- Static seal between the body of a valve and its screwed cap.
- It sits in a closed ring-shaped groove once the cap meets its metal stop: inner wall 40.0 mm diameter, outer wall 42.4 mm, height 1.2 mm.
- The body's shoulder forms one end face. The cap forms the other and turns against the seal as it closes.
- The metal stop carries the cap's clamp load; the seal only has to fill the groove.
- Water, air, oil and process liquids at 69 bar, with a 104 bar test; -20 to 150 °C.
- One per valve, 20,000 a year.

PTFE stands the liquids and the heat, and lets the cap slide over it while closing. It hardly compresses in volume, so the ring must fill the groove without overfilling it; otherwise it would hold the cap off its stop.

The groove's section is 1.2 × 1.2 = 1.44 mm². The ring is 0.95 mm wide and 1.5 mm thick, or 1.43 mm². The cap squeezes it by 0.3 mm, a fifth of its thickness, and it spreads to both walls.

Free, it measures 40.3 by 42.2 mm. That leaves 0.15 mm at the inner wall and 0.1 mm at the outer one, so it drops in by hand. Being a plain rectangular ring, it is simply turned and parted off. It is limp at this width and needs care when it is laid in place.

The model, in FreeCAD:

```python
"""Body seal."""

import FreeCAD as App
import Part
from FreeCAD import Vector

BODY_SEAL_D, BODY_SEAL_BORE, BODY_SEAL_T = 42.2, 40.3, 1.2
BODY_SEAL_SQUEEZE = 0.3
outside = BODY_SEAL_D
bore = BODY_SEAL_BORE
height = BODY_SEAL_T + BODY_SEAL_SQUEEZE

result = Part.makeCylinder(outside / 2, height).cut(
    Part.makeCylinder(bore / 2, height)
)
Part.show(result)
```
